Two 608 ball bearings carry an 8 mm shaft in a robot's wrist. Their outer rings rest against both ends of a housing land 14 mm long and 20 mm in bore. An M3 screw at the shaft's end clamps a belt wheel and both inner rings against a shoulder, with about 2 kN, and this force must not pass through the balls. Design the piece that goes between the inner rings, which are about 12 mm across. It turns with the shaft at up to 6,000 rpm, and 800 are needed a year.

Without a solid path between the inner rings, the screw would push the outer one inward against its balls. A plain sleeve gives that path.

Its length matters most. It is faced to the housing land's 14 mm, so the inner rings stand as far apart as the outer ones and the clamping adds no preload. The bore is 8.2 mm and slides over the shaft. The outside is 12 mm, which rests on the inner rings and stays 4 mm clear of the land all round.

Inside the 0.3 mm broken edges, each end bears on about 41 mm², so 2 kN presses with 49 MPa. Plain free-cutting steel stands that without hardening, and bar turning gives outside, bore and square faces cheaply.

The part in build123d (millimetres):

```python
"""Bearing spacer."""

from collections import namedtuple
from build123d import *

BEARING_TIGHT = 0.011


def half_section(points, at=Plane.XY):
    """A closed outline of (radius, height) or (radius, height, corner radius) about the plane's normal."""
    with BuildSketch(Plane(at.origin, at.x_dir, -at.y_dir)) as half:
        add(outline(points))
    return half.sketch


def outline(points, at=Plane.XY):
    """A polygon; a third number rounds its corner."""
    turning = sum(a[0] * b[1] - b[0] * a[1] for a, b in zip(points, [*points[1:], points[0]]))
    with BuildSketch(at) as shape:
        Polygon(*[p[:2] for p in (points if turning > 0 else points[::-1])], align=None)
        for p in points:
            if len(p) > 2:
                fillet(shape.vertices().sort_by_distance((*p[:2], 0))[0], p[2])
    return shape.sketch


def spin(points, at=Plane.XY, mode=Mode.ADD):
    revolve(half_section(points, at), Axis(at.origin, at.z_dir), mode=mode)


FORK_HALF = 54
BEARINGS = {"688": (8, 16, 5), "608": (8, 22, 7), "6001": (12, 28, 8), "6802": (15, 24, 5), "6805": (25, 37, 7), "6810": (50, 65, 7), "6902": (15, 28, 7)}  # all sealed on both sides, 2RS
Turned = namedtuple("Turned", "outside inside", defaults=((),))
EDGE = 0.3  # broken edge on turned pieces


def stepped(steps, way):
    """The points of a stepped outside (way 1) or bore (way -1), with its exposed edges broken. A cone joins two steps that lie apart."""
    points = []
    for k, (d, z0, z1) in enumerate(steps):
        free = [not 0 <= i < len(steps) or way * (d - steps[i][0]) > 4 * EDGE and z in steps[i][1:] for i, z in ((k - 1, z0), (k + 1, z1))]
        points += [(d / 2 - way * EDGE, z0), (d / 2, z0 + EDGE)] if free[0] else [(d / 2, z0)]
        points += [(d / 2, z1 - EDGE), (d / 2 - way * EDGE, z1)] if free[1] else [(d / 2, z1)]
    return points


def turn(piece):
    bore = stepped(piece.inside, -1) or [(0, piece.outside[0][1]), (0, piece.outside[-1][2])]
    spin(stepped(piece.outside, 1) + bore[::-1])


_, CROSS_SEAT, CROSS_WIDTH = BEARINGS["608"]
A5_BEARING, A6_BEARING, OUTER_BEARING = 39, 26, FORK_HALF - CROSS_WIDTH  # under 100 N of belt pull the outer ones last 13000 h (A5) and 29000 h (A6) at top speed
A5_SEATS, A6_SEATS = ([(CROSS_SEAT - BEARING_TIGHT, z, z + CROSS_WIDTH), (20, z + CROSS_WIDTH, OUTER_BEARING), (CROSS_SEAT - BEARING_TIGHT, OUTER_BEARING, FORK_HALF)] for z in (A5_BEARING, A6_BEARING))
BEARING_SPACER = Turned([(12, *A6_SEATS[1][1:])], [(8.2, *A6_SEATS[1][1:])])  # takes the pulley screw's force past the balls

with BuildPart() as spacer:
    turn(BEARING_SPACER)

result = spacer.part
```
